This part holds a breaker's moving contact and shows its state. It turns 18° on a 2 mm pin, with 4.5 mm of room along the pin.

Positions in mm behind and above the pin, contacts closed:
- A live copper arm, 1.52 thick, starts at 5, where it is 3.6 high; it is 2.3 high at 8.5. It presses with 4 N at 19.5.
- Contact spring, 2.2 inside: 24 N down at (7.2, 2.6), 0.6 right of the arm's middle.
- Opening spring, 2.6 inside: 10 N down at (-8.1, 4.2), 2.2 left.
- A case rib, 8.6 to 10.1 behind, stops it open, 2.6 above the pin in the part's own axes.
- A 3 mm post at (3.2, 6.2) pushes it open after 6° of free travel.
- A paddle strikes upward on a flat 3.2 below, 4.6 to 10.2 behind.
- A window 22 ahead and 4.4 below shows green only when open. Radius limit: 19.4.

Arcs burn nearby. 200,000 a year.

The contact has to sit firmly in an insulator, and a fit with play would cost contact travel. So the carrier is moulded round the copper arm. PBT-GF30 V0 insulates, stays stable in damp air and resists burning.

A block 7.6 mm long and 5.8 mm square encloses the last 5.8 mm of the arm. The arm is widest at its end, so it can't pull out, and up to 1.8 mm of plastic lies in front of it toward the pin. The block's top seats the contact spring and meets the case's rib; its flat underside takes the paddle.

The opening spring sits on a front arm. Both springs are centred by 2 mm spigots. Another arm, 3.4 mm wide, meets the post after its 6° of free travel.

The flag is a curved blade at radius 19.1 mm on the same piece, moulded in green. It therefore follows the contact itself and can't show open while the contact is closed. The hub is 4.3 mm long, nearly all the room there is, to limit tilting.

The part in CadQuery (millimetres):

```python
"""Carrier. Moulded round the dovetail of the moving contact; its front arm is the green flag."""

from math import asin, cos, degrees, radians, sin, tan
import cadquery as cq

DRAFT = 0.6
PIVOT = cq.Vector(-43, 6)
PIN_D = 2
PLATE_OPEN = 24
CARRIER_OPEN = 18
CARRIER_Z = (-3.5, -0.9)
HUBS_Z = (-5.2, 6)
POST_R = 7
POST_ANGLE = 63
POST_D = 3
BELLY = -3.2
FLAG_ANGLE = 192
ARM_T = 1.52
TIP_AT = cq.Vector(-23.5, 1.5)
TIP = (4, 1, 4)


def polar(radius, angle):
    return (radius * cos(radians(angle)), radius * sin(radians(angle)))


BLOCK_TOP = 2.6
BLOCK_END = 10.8
SPRING_SEAT = cq.Vector(-9, 1.5, -2.2)
CONTACT_SEAT = cq.Vector(7.2, BLOCK_TOP, 0.6)


def outline(*corners):
    """A polygon; a third number rounds that corner."""
    points = [(c[0], c[1]) for c in corners]
    sketch = cq.Sketch().polygon(points + points[:1])
    for x, y, radius in corners:
        sketch = sketch.vertices(cq.selectors.NearestToPointSelector((x, y, 0))).fillet(radius).reset()
    return sketch


def level(z):
    return cq.Workplane("XY", origin=(0, 0, z))


def band(width, length, angle):
    """A round-ended arm from the pivot."""
    return (
        level(CARRIER_Z[0])
        .pushPoints([polar(length / 2, angle)])
        .slot2D(length + width, width, angle)
        .extrude(CARRIER_Z[1] - CARRIER_Z[0])
    )


def sector(radius, thickness, middle, span, z0, z1):
    """A piece of a ring that narrows on all sides from z0 to z1."""
    inner = radius - thickness
    inset = abs(z1 - z0) * tan(radians(DRAFT))
    ring = (
        cq.Workplane("XZ")
        .polyline([(inner, z0), (radius, z0), (radius - inset, z1), (inner + inset, z1)])
        .close()
        .revolve(360, (0, 0, 0), (0, 1, 0))
    )
    wedge = (
        level(z0)
        .polyline([(0, 0), polar(2 * radius, middle - span / 2), polar(2 * radius, middle + span / 2)])
        .close()
        .extrude(z1 - z0, taper=DRAFT)
    )
    return ring.intersect(wedge)


def stop_lug(width, post_angle):
    """An arm that lies against the plate's post."""
    return band(width, POST_R, post_angle + degrees(asin((width + POST_D) / 2 / POST_R)))


def spigot(seat):
    return cq.Solid.makeCone(1, 0.7, 1, seat - cq.Vector(0, 0.1, 0), cq.Vector(0, 1, 0))


ARM_FACE = TIP_AT.y + TIP[1] - PIVOT.y
ARM_EDGE = [(5, -2, 0.6), (8.5, -1.3, 2), (15, -1.3, 2), (17.6, ARM_FACE, 2), (21.6, ARM_FACE, 2), (24.4, -0.6, 0.8), (23, 0.4, 0.8), (16, 1.8, 2), (8.5, 1, 2), (5, 1.6, 0.6)]


def make_moving_contact():
    return cq.Workplane("XY").placeSketch(outline(*ARM_EDGE)).extrude(ARM_T / 2, both=True)


flag = FLAG_ANGLE - CARRIER_OPEN
spring_arm = (
    level(CARRIER_Z[0])
    .center(SPRING_SEAT.x, (SPRING_SEAT.y - 2) / 2)
    .rect(2 * 1.9, SPRING_SEAT.y + 2)
    .extrude(CARRIER_Z[1] - CARRIER_Z[0])
    .rotate((0, 0, 0), (0, 0, 1), -CARRIER_OPEN)
)
part = (
    band(4, 5, 0)
    .union(stop_lug(3.4, POST_ANGLE + PLATE_OPEN - CARRIER_OPEN))
    .union(band(2.6, 17.5, flag))
    .union(spring_arm)
    .union(level(SPRING_SEAT.z).circle(5 / 2).extrude(CARRIER_Z[1] - SPRING_SEAT.z))
    .union(level(SPRING_SEAT.z).circle(5 / 2).extrude(HUBS_Z[0] - SPRING_SEAT.z, taper=DRAFT))
)

block = outline((3.2, BELLY, 0.6), (BLOCK_END, BELLY, 0.6), (BLOCK_END, BLOCK_TOP, 0.6), (5.45, BLOCK_TOP, 0.6), (3.2, 0.2, 0.6))
for block_end, flag_end in ((CARRIER_Z[0], CARRIER_Z[0]), (2.3, 4.2)):
    part = part.union(level(SPRING_SEAT.z).placeSketch(block).extrude(block_end - SPRING_SEAT.z, taper=DRAFT))
    part = part.union(sector(19.1, 1.1, flag + 1, 14, SPRING_SEAT.z, flag_end))

spring_spigot = cq.Workplane(obj=spigot(SPRING_SEAT)).rotate((0, 0, 0), (0, 0, 1), -CARRIER_OPEN)
contact_spigot = cq.Workplane(obj=spigot(CONTACT_SEAT))
pin_hole = level(HUBS_Z[0]).circle((PIN_D + 0.15) / 2).extrude(HUBS_Z[1] - HUBS_Z[0])

result = part.union(spring_spigot).union(contact_spigot).cut(pin_hole).cut(make_moving_contact())
```
